Between the two wheels of a tracked pool robot, the loop of the track is open to the side. This panel fills the opening and keeps stones, fingers and the floating cable out.

Datum: the middle between the wheel axes, which are 263 mm apart; depth from the tops of two posts, outward positive.

- Posts at 38 mm to each side of the middle, on the line of the axes, 8.7 mm across, with 3.45 mm holes for 4.2 mm screws.
- Wheels and their caps reach 45 mm from their axes.
- The track's inner teeth run 41.5 mm above and below the line of the axes.
- The outer face may stand up to 9 mm out, so that the track remains the widest part.
- Water from the hull's drains leaves through this panel when the robot is lifted.
- Sun, chlorinated water, knocks against pool walls.
- 80,000 a year.

Everything round this panel moves, so its outline follows the gaps. It is 80 mm high, which leaves 1.5 mm to the track's teeth. Its ends are hollowed to 47 mm radius about the wheel axes, 2 mm clear of the wheels. The corners are rounded.

It is injection moulded in ASA for the sun. A 2.8 mm face with a rim 8.5 mm deep makes a shallow tray, which is stiffer than a flat plate and needs no ribs. The face stands 6.5 mm beyond the posts.

At each post a 2 mm deep recess drops over the post's end and places the cover before the screws go in. The screw heads sit in wells with 3 mm of plastic under them, so they do not catch on a wall. Five upright slots, 4 × 44 mm, let the drain water out.

The model, in OpenSCAD:

```openscad
// Side cover. Fills the track's loop between the wheels; z = 0 is the face that bears on the frame's posts.

$fn = 96;
eps = 0.01;

WALL = 3;
DRAFT = 0.6;
CLEAR = 4.6;
BOSS = 8.6;
AXLE_Y = 131.5;
TRACK_R = 45;
WEB = 2.8;
RIM_R = 38.5;
COVER_SCREWS = [-38, 38];

top = 6.5;
corner_r = 4;
corner_y = RIM_R + 1.5 - corner_r;
corner_x = AXLE_Y - sqrt(pow(TRACK_R + 2 + corner_r, 2) - pow(corner_y, 2));

function lean(height, degrees = DRAFT) = abs(height) * tan(degrees);

// Points on an arc of n steps; skip leaves out that many at each end.
function arc(centre, r, from, to, n, skip = 0) =
    [for (i = [skip : n - skip])
        let (a = from + (to - from) * i / n)
        centre + r * [cos(a), sin(a)]];

function side_cover_outline(inset = 0) =
    let (
        r = corner_r - inset,
        a = asin(corner_y / (TRACK_R + 2 + corner_r)),
        end = concat(
            arc([corner_x, -corner_y], r, -90, a, 36),
            arc([AXLE_Y, 0], TRACK_R + 2 + inset, 180 + a, 180 - a, 64, 1),
            arc([corner_x, corner_y], r, -a, 90, 36)
        )
    )
    concat(end, [for (p = end) -p]);

// The cover's outline from z0 up to z1, narrowing by its draft.
module drawn(inset, z0, z1, draft = DRAFT) {
    foot = side_cover_outline(inset);
    head = side_cover_outline(inset + lean(z1 - z0, draft));
    n = len(foot);
    polyhedron(
        points = concat(
            [for (p = foot) [p.x, p.y, z0]],
            [for (p = head) [p.x, p.y, z1]]
        ),
        faces = concat(
            [[for (i = [0 : n - 1]) i]],
            [[for (i = [n - 1 : -1 : 0]) n + i]],
            [for (i = [0 : n - 1]) [i, n + i, n + (i + 1) % n]],
            [for (i = [0 : n - 1]) [i, n + (i + 1) % n, (i + 1) % n]]
        ),
        convexity = 4
    );
}

// A drafted boss or cored hole, at its full size on z0, with its foot run on by eps.
module peg(d, z0, z1, draft = DRAFT) {
    h = abs(z1 - z0);
    translate([0, 0, z0])
        rotate([z1 < z0 ? 180 : 0, 0, 0])
            translate([0, 0, -eps])
                cylinder(h = h + eps,
                         r1 = d / 2 + lean(eps, draft),
                         r2 = d / 2 - lean(h, draft));
}

// A drafted pocket, at its full size on z0.
module block(length, width, z0, z1, r, draft = DRAFT) {
    hull()
        for (x = [-1, 1], y = [-1, 1])
            translate([x * (length / 2 - r), y * (width / 2 - r), 0])
                peg(2 * r, z0, z1, draft);
}

module bore(d, z0, z1) {
    translate([0, 0, z0 - eps])
        cylinder(h = z1 - z0 + 2 * eps, d = d);
}

difference() {
    union() {
        difference() {
            drawn(0, -2, top, 2);
            drawn(2.4 - lean(eps, 2), -2 - eps, top - WEB, 2);
        }
        for (x = COVER_SCREWS)
            translate([x, 0, 0])
                peg(14, top - WEB, -2);
    }

    for (x = COVER_SCREWS)
        translate([x, 0, 0]) {
            peg(9.4, top, WALL, 3);
            peg(BOSS + 0.5, -2, 0, 3);
            bore(CLEAR, 0, WALL);
        }

    // drain slots
    for (i = [-2 : 2])
        translate([10 * i, 0, 0])
            block(4, 44, top, top - WEB - eps, 1.9, draft = 3);
}
```
